On the front of a painting robot's wrist, a cover must hold the tool bearing's outer ring and keep grease in and paint mist out. Measured forward from the gear housing's front face, whose main part is 106 mm round, the 60 × 76 × 8 crossed-roller bearing lies in a 76 mm bore with its front 2 mm below the face; the turning flange has a 70 mm head from 1 to 14 mm, already in place when the cover goes on, and a 70 × 78 × 5 lip seal runs on it. Six M4 screws on a 96 mm circle pass through the housing, two dowel holes on that circle need covering, tools may fill everything beyond 14 mm, the tool tilts the bearing with up to 107 N m, and 400 covers are needed a year.

Everything here is round and coaxial, so the cover is turned from 6061-T6 and drilled. Its bore is 71 mm, to pass over the 70 mm head.

A spigot 75.96 mm outside centres the cover and presses on the outer ring alone. It is 2.2 mm long for a 2 mm recess, so it touches the ring first and leaves a 0.2 mm gap at the rim for liquid gasket, which the screws then close. Tilting asks for about 4 × 107 / 0.0735 = 5.8 kN of clamping. Six screws at 3 kN give 18 kN, of which about half is estimated to reach the ring.

The seal sits in a 78 mm bore, 5 mm deep, within an 86 mm boss. That leaves a 4 mm wall round it and 1.5 mm to the 7 mm screw heads. The rim is 106 mm across and covers the dowel holes. The boss ends 8 mm ahead of the housing, 6 mm short of any tool.

CAD program (FreeCAD, mm):

```python
"""Wrist cap. Z runs forward from the wrist's bending axis, so the gear housing's front face is at z = 86."""

import math
import FreeCAD as App
import Part
from FreeCAD import Vector

CENTRE = (0, 0)
LEAD_IN = 0.5
PILOT_PLAY = 0.04
CLEARANCE = {3: 3.4, 4: 4.5, 5: 5.5, 6: 6.6, 8: 9, 10: 11, 12: 13.5, 16: 18}


def polar(radius, angle, about=CENTRE):
    return about[0] + radius * math.cos(math.radians(angle)), about[1] + radius * math.sin(math.radians(angle))


def circle_of(count, pcd, start=0, about=CENTRE):
    return [polar(pcd / 2, start + 360 * k / count, about) for k in range(count)]


WRIST_R = 53
NOSE_FACE = 86
CAP_FACE = 94
NOSE_SCREWS = circle_of(6, 96, 30)
CROSS_ROLLER = (60, 76, 8)
ROLLER_X = 76
FLANGE_D = 70
FRONT_SEAL = (FLANGE_D, 78, 5)
CAP_BORE, CAP_BOSS = FLANGE_D + 1, FRONT_SEAL[1] + 8  # the cap goes on over the flange's head


def contour(steps, chamfer, hand):
    """(radius, z) along turned steps, every proud corner chamfered; hand is 1 outside and -1 inside."""
    spots = []
    for k, (d, start, end) in enumerate(steps):
        falls = [hand * (d - steps[j][0]) / 2 if 0 <= j < len(steps) else 2 * chamfer for j in (k - 1, k + 1)]
        first, last = [min(chamfer, max(fall, 0) * 0.6) for fall in falls]
        spots += [(d / 2 - hand * first, start), (d / 2, start + first)] if first else [(d / 2, start)]
        spots += [(d / 2, end - last), (d / 2 - hand * last, end)] if last else [(d / 2, end)]
    return spots


def turned(outside, inside):
    """A round piece along Z. Outside and inside are steps of (diameter, from, to)."""
    profile = contour(outside, LEAD_IN, 1) + contour(inside, LEAD_IN, -1)[::-1]
    points = [Vector(radius, 0, z) for radius, z in profile]
    face = Part.Face(Part.makePolygon(points + points[:1]))
    return face.revolve(Vector(0, 0, 0), Vector(0, 0, 1), 360)


ROLLER_FRONT = ROLLER_X + CROSS_ROLLER[2]
CAP_GAP, CAP_RIM = 0.2, NOSE_FACE + 4.5  # the cap's spigot centres it and bears on the roller's outer ring, however narrow; liquid gasket fills the gap
casting = turned([(CROSS_ROLLER[1] - PILOT_PLAY, ROLLER_FRONT, NOSE_FACE + CAP_GAP), (2 * WRIST_R, NOSE_FACE + CAP_GAP, CAP_RIM), (CAP_BOSS, CAP_RIM, CAP_FACE)],
                 [(CAP_BORE, ROLLER_FRONT, CAP_FACE - FRONT_SEAL[2]), (FRONT_SEAL[1], CAP_FACE - FRONT_SEAL[2], CAP_FACE)])

# nose screws
floor = NOSE_FACE - 0.5
holes = [Part.makeCylinder(CLEARANCE[4] / 2, CAP_FACE - floor, Vector(x, y, floor)) for x, y in NOSE_SCREWS]

result = casting.cut(holes)
Part.show(result)
```
